- Lower body of a folding toy quadcopter. Datum: the ground it stands on, 7.7 below the belly, at mid-body, z up, nose toward −y, mm.
- Four arms turn on upright axes at x ±18, y ±20. Root rings: bore 3.1, z 17.7 to 21.7; bars 5 wide. Each arm's two 0.4 motor leads pass under its ring and round the post into the body. Open 25° toward the nearer end, they fold 90° toward mid-body; stop them there against 5 N, 16 from the axis.
- A frame caps the hinges from z 17.6: sockets 2.96, ending at z 22.6. 1.4 × 5 screws from above, heads at z 23.5.
- Flight board 19 wide, y −10 to 29.8, underside z 17.6, screws at x ±7, y 21.5; switch and USB socket face the tail.
- Cell 17.5 × 27, centre y −3.5, z 9.25 to 16.75, enters from below. Door 18.4 wide, y −19.2 to 19.4; screw at y 21.5, and at the nose end a tongue, 8 wide, that hooks 1.6 over the floor.
- Lens ring 12.4 across, camera 8 square, centre z 13.7, looking 28° down.
- Canopy seam: z 20.9 between y ±20, curving down to 18.5 at nose and tail.
- 200,000 a year.

Nearly every neighbour locates on this piece, so it is one ABS injection moulding that draws along z, with 0.95 mm walls.

- **Hinges:** 2.9 mm posts leave 0.2 mm of play in the rings. Their drafted tops enter the frame's sockets, and each has a 1.1 mm pilot hole, so the post is held at both ends.
- **Folded stop:** a block beside each post meets the arm about 3.4 mm from the axis. 5 × 16 / 3.4 = 24 N on roughly 1.2 × 2 mm is 10 MPa, which ABS carries.
- **Cell and board:** two ribs bridge the cell, 0.85 mm deep between its top and the board, and also guide the board's sides. The bay widens downward as a lead-in.
- **Nose:** the face leans 28° to aim the camera. The ring's seat is a 30° cone, so a level slide can still draw out of it. A second slide forms the tail's openings.
- **Shoulders:** webs under them carry arm loads into the floor.

The model, in build123d:

```python
"""Hull."""

import functools
import math
from build123d import *

WALL, HULL_WALL = 0.9, 0.95
DRAFT = 1
RIB_DRAFT = 0.6
GAP = 0.1
HINGE_X, HINGE_Y = 18, 20
SWEEP = 25  # an open arm points this far toward its end of the body
HEIGHT = 30.7
BELLY_Z, BELLY_END = 7.7, 25.7
END_LEAN = 28  # nose and tail
FLOOR_Z = BELLY_Z + HULL_WALL
SILL_Z, SILL_FLAT, SILL_RADIUS = 20.9, 20, 28  # the seam between hull and canopy
HULL_TOP = 24
FLANK_RADIUS, FLANK_CENTRE_Z = 80, 25.5
BODY_ROWS = [  # y; half width of the hull; of the canopy; crease x; crease z; camber of the roof
    (-36, 8.6, 8.9, 7.3, 20.2, 0.3),
    (-27, 11.5, 11.9, 8.7, 24.8, 0.6),
    (-18, 12.5, 12.8, 9.7, 27.7, 0.8),
    (-9, 12.8, 13.0, 10.2, 29.3, 0.8),
    (0, 12.9, 13.1, 10.4, 29.9, 0.8),
    (9, 12.8, 13.0, 10.2, 29.7, 1.0),
    (18, 12.4, 12.6, 9.6, 28.5, 1.2),
    (27, 11.4, 11.6, 8.6, 25.8, 1.1),
    (36, 8.6, 8.9, 7.2, 20.4, 0.5),
]
CANOPY_SIDE = [(0, 0), (0.55, 1.6), (0.85, 4), (0.96, 8), (1.05, 14)]  # share of the way out from the crease, drop below it
CORNER_BLEND = 0.4
SHOULDER_ROOT, SHOULDER_TIP, SHOULDER_CORNER = -12, 3.7, 2.9
SHOULDER_SHUT, SHOULDER_OPEN = -4.1, (4.4, 3.7)
CHEEK_EDGE = 1.3
CHEEK_Z = 16.1
SPLIT_Z = 17.6
TRAY_Z = CHEEK_Z + WALL
FORK_BACK = -5.5
POST_D, POST_TOP, POST_SEAT_D = 2.9, 22.6, 3.9
KEY_PLAY = 0.02
FOLD_STOP_V = 2.85
PILOT_D = 1.1
PILOT_DEPTH = 4.9
ARM_WIDTH = 5
ARM_Z = 17.7
RIDGE_Z = 19.7
LENS_Z = 13.7
BEZEL_D, BEZEL_DEPTH = 12.4, 1.3
SEAT_CONE = END_LEAN + 2  # lets a level slide draw out of the leaning nose
BARREL_D = 4.5
CAMERA_SIZE = 8
PAD_DEPTH = BEZEL_DEPTH + HULL_WALL
CELL_WIDTH, CELL_LENGTH, CELL_HEIGHT, CELL_Y, CELL_PLAY = 17.5, 27, 7.5, -3.5, 0.2
CELL_PAD = (16, 8, 0.8)
PAD_SQUEEZE = 0.25
SIDE_RIB_Y, END_RIB_X, END_RIB_TOP, BAY_LEAD_IN = (-5.5, 6), 6.5, 13, 0.35
DOOR_WIDTH, DOOR_FRONT, DOOR_REAR, DOOR_CORNER, DOOR_THICK = 18.4, -19.2, 19.4, 1, 1
DOOR_TOP = BELLY_Z + DOOR_THICK
CELL_Z = DOOR_TOP + CELL_PAD[2] - PAD_SQUEEZE
DOOR_SCREW_Y, DOOR_CUP_D, DOOR_SEAT_Z, DOOR_BOSS_TOP = 21.5, 5.2, 8.9, 14.2
DOOR_CUP_TOP = DOOR_SEAT_Z + WALL
BOARD_WIDTH = 19
BOARD_THICK = 0.8
BOARD_Z = 17.6
BOARD_TOP = BOARD_Z + BOARD_THICK
BOARD_SCREWS = [(-7, 21.5), (7, 21.5)]
BOARD_BOSS_D = 2.9
GUSSET_Y, TIE_TOP = BOARD_SCREWS[0][1], 12.4  # webs under the shoulders; the board ties the rear pair, a low rib the front pair
SWITCH_AT, SWITCH_SIZE, SWITCH_TRAVEL = (-4.4, 27.95), (6.7, 2.6, 1.5), 1.5
KNOB_SIZE = (1.3, 3.5, 0.9)  # it stands 1 out of the tail
CHARGE_AT = (4.2, 28.35)
CHARGE_SIZE = (7.4, 5.1, 2.45)
BASE = (Align.CENTER, Align.CENTER, Align.MIN)


def tan(degrees):
    return math.tan(math.radians(degrees))


def end_y(z):
    """How far nose and tail stand from the middle at a height."""
    return BELLY_END + (z - BELLY_Z) * tan(END_LEAN)


NOSE = Plane((0, -end_y(LENS_Z), LENS_Z), x_dir=(1, 0, 0), z_dir=(0, -1, -tan(END_LEAN)))
CORNERS = {  # side in x, side in y, hand (1: folds and spins anticlockwise), angle of the blades
    "front left": (1, -1, 1, 38),
    "rear right": (-1, 1, 1, 22),
    "front right": (-1, -1, -1, -27),
    "rear left": (1, 1, -1, -20),
}


def hinge(corner):
    sx, sy = CORNERS[corner][:2]
    return Location((sx * HINGE_X, sy * HINGE_Y, 0), (0, 0, 90 - sx * 90 + sx * sy * SWEEP))


def both_sides(shape):
    return [shape, shape.mirror(Plane.YZ)]


def four_corners(shape):
    return [*both_sides(shape), *both_sides(shape.mirror(Plane.XZ))]


def at_hinges(shape):
    return four_corners(hinge("front left") * shape)


@functools.cache
def canopy_body(inset=0.0):
    """The arched roof and its flanks, running on past the ends and the sill."""
    with BuildPart() as body:
        for k, (y, _, half, crease_x, crease_z, camber) in enumerate(BODY_ROWS):
            before, after = BODY_ROWS[max(k - 1, 0)], BODY_ROWS[min(k + 1, len(BODY_ROWS) - 1)]
            down, inward = (inset * math.hypot(1, (after[i] - before[i]) / (after[0] - before[0])) for i in (4, 2))
            x, z = crease_x - 0.5 * inward, crease_z - 0.95 * down
            side = [(x + (half - inward - x) * share, z - drop) for share, drop in CANOPY_SIDE]
            other = [(-a, b) for a, b in side]
            with BuildSketch(Plane.XZ.offset(-y)):
                with BuildLine():
                    Spline(side)
                    ThreePointArc(side[0], (0, crease_z + camber - down), other[0])
                    Spline(other)
                    Line(other[-1], side[-1])
                make_face()
        loft()
    return body.part


@functools.cache
def between_ends(inset=0.0, floor=BELLY_Z):
    """All that lies above the belly and between the leaning nose and tail."""
    top, back = HEIGHT + 5, inset * math.hypot(1, tan(END_LEAN))
    with BuildPart() as wedge:
        with BuildSketch(Plane.YZ):
            Polygon((back - end_y(floor), floor), (end_y(floor) - back, floor), (end_y(top) - back, top), (back - end_y(top), top), align=None)
        extrude(amount=HINGE_X, both=True)
    return wedge.part


@functools.cache
def above_sill():
    with BuildPart() as above:
        with BuildSketch(Plane.YZ) as side:
            with Locations((0, SILL_Z - SILL_RADIUS)):
                Rectangle(2 * (SILL_FLAT + SILL_RADIUS - 2), 4 * SILL_RADIUS, align=(Align.CENTER, Align.MIN))
                SlotCenterToCenter(2 * SILL_FLAT, 2 * SILL_RADIUS, mode=Mode.SUBTRACT)
        extrude(amount=2 * HINGE_X, both=True)
    return above.part


@functools.cache
def hull_body(inset=0.0):
    """The tub, up to a level above the sill."""
    low, high = BELLY_Z - 1, HULL_TOP + inset
    with BuildPart() as body:
        for y, half, *_ in BODY_ROWS:
            side = [(half - inset - FLANK_RADIUS + math.sqrt(FLANK_RADIUS**2 - (FLANK_CENTRE_Z - z) ** 2), z) for z in (low, (low + high) / 2, high)]
            other = [(-a, b) for a, b in side]
            with BuildSketch(Plane.XZ.offset(-y)):
                with BuildLine():
                    ThreePointArc(side)
                    Line(side[-1], other[-1])
                    ThreePointArc(other)
                    Line(other[0], side[0])
                make_face()
        loft()
        add(between_ends(inset, BELLY_Z + inset), mode=Mode.INTERSECT)
    return body.part


@functools.cache
def hull_outside():
    with BuildPart() as tub:
        add(hull_body())
        fillet([edge for edge in tub.edges() if BELLY_Z + 1 < edge.center().Z < HULL_TOP - 1 and abs(edge.center().Y) > BELLY_END], CORNER_BLEND)
    return tub.part


def shoulder_plan(inset=0.0):
    root, tip, shut = SHOULDER_ROOT - inset, SHOULDER_TIP - inset, SHOULDER_SHUT + inset
    with BuildSketch() as plan:
        Polygon((root, shut), (tip, shut), (tip, SHOULDER_OPEN[1] - inset), (root, SHOULDER_OPEN[0] - inset), align=None)
        fillet(plan.vertices().group_by(Axis.X)[-1], SHOULDER_CORNER - inset)
    return plan.sketch


def outer_edges(face):
    """A shoulder face's edges, less the one at its root."""
    return face.edges().sort_by(Axis.X)[1:]


@functools.cache
def cheek_body(top=SPLIT_Z):
    """A shoulder's lower cheek, about its hinge."""
    with BuildPart() as cheek:
        extrude(Plane.XY.offset(CHEEK_Z) * shoulder_plan(), amount=top - CHEEK_Z)
        fillet(outer_edges(cheek.faces().sort_by(Axis.Z)[0]), CHEEK_EDGE)
    return cheek.part


def opening_up(sketch, z0, z1, draft=DRAFT):
    """A pocket that has the sketch's size at z0 and widens toward z1."""
    with BuildPart() as pocket:
        with BuildSketch(Plane.XY.offset(z1)):
            add(sketch)
            offset(amount=(z1 - z0) * tan(draft), kind=Kind.INTERSECTION)
        extrude(amount=z0 - z1, taper=draft)
    return pocket.part.solid()


def rib(x0, x1, y0, y1, z0, z1, draft=RIB_DRAFT):
    """A block that has these sizes at z0 and narrows toward z1."""
    with BuildPart() as block:
        with BuildSketch(Plane.XY.offset(z0)):
            with Locations(((x0 + x1) / 2, (y0 + y1) / 2)):
                Rectangle(abs(x1 - x0), abs(y1 - y0))
        extrude(amount=z1 - z0, taper=draft)
    return block.part


def turned(*outline):
    """A solid of revolution about z from (radius, z) points."""
    with BuildPart() as solid:
        with BuildSketch(Plane.XZ):
            Polygon(*outline, align=None)
        revolve(axis=Axis.Z)
    return solid.part


def pilot_hole(top):
    r = PILOT_D / 2
    return turned((0, top - PILOT_DEPTH), (r - 0.03, top - PILOT_DEPTH), (r + 0.02, top - 0.3), (r + 0.2, top), (r + 0.2, top + 0.1), (0, top + 0.1))


def hinge_post():
    r, seat = POST_D / 2, POST_SEAT_D / 2
    with BuildPart() as post:
        add(turned((0, TRAY_Z - GAP), (seat, TRAY_Z - GAP), (seat, ARM_Z), (r + 0.02, ARM_Z), (r - 0.026, POST_TOP - 0.3), (r - 0.2, POST_TOP), (0, POST_TOP)))
        add(pilot_hole(POST_TOP), mode=Mode.SUBTRACT)
    return post.part


def fold_stop():
    """A block on the cheek that stops the folded arm; the frame's wall stands close behind it and backs it."""
    with BuildPart() as block:
        add(rib(FORK_BACK + 2 * KEY_PLAY, -ARM_WIDTH / 2, FOLD_STOP_V, ARM_WIDTH, TRAY_Z - GAP, RIDGE_Z))
        chamfer(block.edges().group_by(Axis.Z)[-1].sort_by(Axis.X)[0], 0.4)
        add(cheek_body(HULL_TOP), mode=Mode.INTERSECT)
    return block.part


def lens_seat():
    """The bezel's recess and the hole for the lens barrel."""
    r, hole = BEZEL_D / 2 + 0.05, BARREL_D / 2 + 0.05
    return NOSE * turned((0, 0), (r, 0), (r - BEZEL_DEPTH * tan(SEAT_CONE), -BEZEL_DEPTH), (hole + HULL_WALL * tan(SEAT_CONE), -BEZEL_DEPTH), (hole, -PAD_DEPTH), (0, -PAD_DEPTH))


def tail_windows(reach=36):
    """Slots for the switch knob and the charging socket."""
    inner = CHARGE_AT[1] - 1
    with BuildPart() as windows:
        with BuildSketch(Plane.XZ.offset(-inner)):
            with Locations((SWITCH_AT[0], BOARD_TOP)):
                Rectangle(KNOB_SIZE[0] + SWITCH_TRAVEL + 4 * GAP, SWITCH_SIZE[2] + 3 * GAP, align=(Align.CENTER, Align.MIN))
            with Locations((CHARGE_AT[0], BOARD_Z - CHARGE_SIZE[2] / 2)):
                Rectangle(CHARGE_SIZE[0] + 4 * GAP, CHARGE_SIZE[2] + 4 * GAP)
        extrude(amount=inner - reach)
    return windows.part


def door_plan(play=0.0):
    with BuildSketch() as plan:
        with Locations((0, (DOOR_FRONT + DOOR_REAR) / 2)):
            RectangleRounded(DOOR_WIDTH + 2 * play, DOOR_REAR - DOOR_FRONT + 2 * play, DOOR_CORNER + play)
        with Locations((0, DOOR_SCREW_Y - DOOR_CUP_D / 2)):
            SlotCenterToCenter(DOOR_CUP_D, DOOR_CUP_D + 2 * play, rotation=90)
    return plan.sketch


@functools.cache
def cell_bay():
    """The hatch in the belly, the room of the cell with its lead-in, and the seat of the door's cup."""
    cup = DOOR_CUP_D / 2 + GAP / 2
    with BuildPart() as bay:
        for z, play in ((FLOOR_Z, CELL_PLAY + GAP + BAY_LEAD_IN), (CELL_Z, CELL_PLAY + GAP), (CELL_Z + CELL_HEIGHT, CELL_PLAY)):
            with BuildSketch(Plane.XY.offset(z)):
                with Locations((0, CELL_Y)):
                    Rectangle(min(CELL_WIDTH + 2 * play, DOOR_WIDTH + GAP), CELL_LENGTH + 2 * play)
        loft(ruled=True)
        extrude(Plane.XY.offset(DOOR_TOP) * door_plan(GAP), amount=-2 * DOOR_THICK)
        with Locations((0, DOOR_SCREW_Y, FLOOR_Z)):
            Cone(cup, cup - GAP / 2, DOOR_CUP_TOP - FLOOR_Z, align=BASE)
        add(Pos(0, DOOR_SCREW_Y, DOOR_CUP_TOP) * Rot(180, 0, 0) * pilot_hole(0))
    return bay.part


def hull_fittings():
    """Ribs and bosses that stand in the tub."""
    foot = FLOOR_Z - GAP
    guide_x, pocket_x = BOARD_WIDTH / 2 + GAP, CAMERA_SIZE / 2 + GAP
    cup, boss = DOOR_CUP_D / 2 + WALL + GAP, BOARD_BOSS_D / 2
    with BuildPart() as fittings:
        for y in SIDE_RIB_Y:  # they bridge the cell, carry the board and guide it
            add(rib(-HINGE_X, HINGE_X, y - 0.55, y + 0.55, foot, BOARD_Z))
            add(both_sides(rib(guide_x, HINGE_X, y - 0.4, y + 0.4, BOARD_Z, BOARD_TOP)))
        for way in (-1, 1):
            y = CELL_Y + way * CELL_LENGTH / 2
            add(both_sides(rib(END_RIB_X, HINGE_X, y, y + way * (WALL + CELL_PLAY + GAP), foot, END_RIB_TOP)))
        with Locations((0, DOOR_SCREW_Y)):
            add(turned((0, foot), (cup, foot), (cup - GAP, DOOR_CUP_TOP + WALL), (boss + GAP / 2, DOOR_CUP_TOP + WALL), (boss, DOOR_BOSS_TOP), (0, DOOR_BOSS_TOP)))
        for y, x in ((-GUSSET_Y, pocket_x + WALL), (GUSSET_Y, BOARD_SCREWS[1][0] + PILOT_D)):
            add(both_sides(rib(x, HINGE_X, y - 0.55, y + 0.55, foot, TRAY_Z - GAP)))
        add(rib(-BOARD_SCREWS[1][0], BOARD_SCREWS[1][0], -GUSSET_Y - 0.5, -GUSSET_Y + 0.5, foot, TIE_TOP))
        with Locations([(x, y, foot) for x, y in BOARD_SCREWS]):
            Cone(BOARD_BOSS_D / 2 + 0.1, BOARD_BOSS_D / 2, BOARD_Z - foot, align=BASE)
        with Locations(BOARD_SCREWS):
            add(pilot_hole(BOARD_Z), mode=Mode.SUBTRACT)
        with BuildSketch(NOSE):  # the pad behind the bezel
            with Locations((0, -BEZEL_D / 2)):
                SlotCenterToCenter(BEZEL_D, BEZEL_D + 2 * WALL, rotation=90)
        extrude(amount=-PAD_DEPTH)
        add(both_sides(rib(pocket_x, pocket_x + WALL + GAP, -end_y(HULL_TOP), -BELLY_END + 2, foot, LENS_Z + 2)))  # camera pocket
        add(hull_body(WALL / 2), mode=Mode.INTERSECT)
    return fittings.part


def end_plates():
    """Nose and tail rise above the sill into the canopy's open ends."""
    with BuildPart() as plates:
        add(canopy_body(WALL + GAP))
        add(between_ends(WALL / 2 + 1, FLOOR_Z), mode=Mode.SUBTRACT)
    return plates.part


@functools.cache
def make_hull(side_holes=True):
    with BuildPart() as hull:
        add(hull_outside())
        add(above_sill().cut(end_plates()), mode=Mode.SUBTRACT)
        add(at_hinges(cheek_body()))
        add(hull_body(HULL_WALL), mode=Mode.SUBTRACT)
        add(at_hinges(opening_up(shoulder_plan(-GAP), SPLIT_Z, HULL_TOP)), mode=Mode.SUBTRACT)
        add(at_hinges(opening_up(shoulder_plan(WALL), TRAY_Z, SPLIT_Z + 1)), mode=Mode.SUBTRACT)
        add([*at_hinges(hinge_post()), *at_hinges(fold_stop())])
        add(hull_fittings())
        add(cell_bay(), mode=Mode.SUBTRACT)
        if side_holes:
            add([lens_seat(), tail_windows()], mode=Mode.SUBTRACT)
    return hull.part


result = make_hull()
```
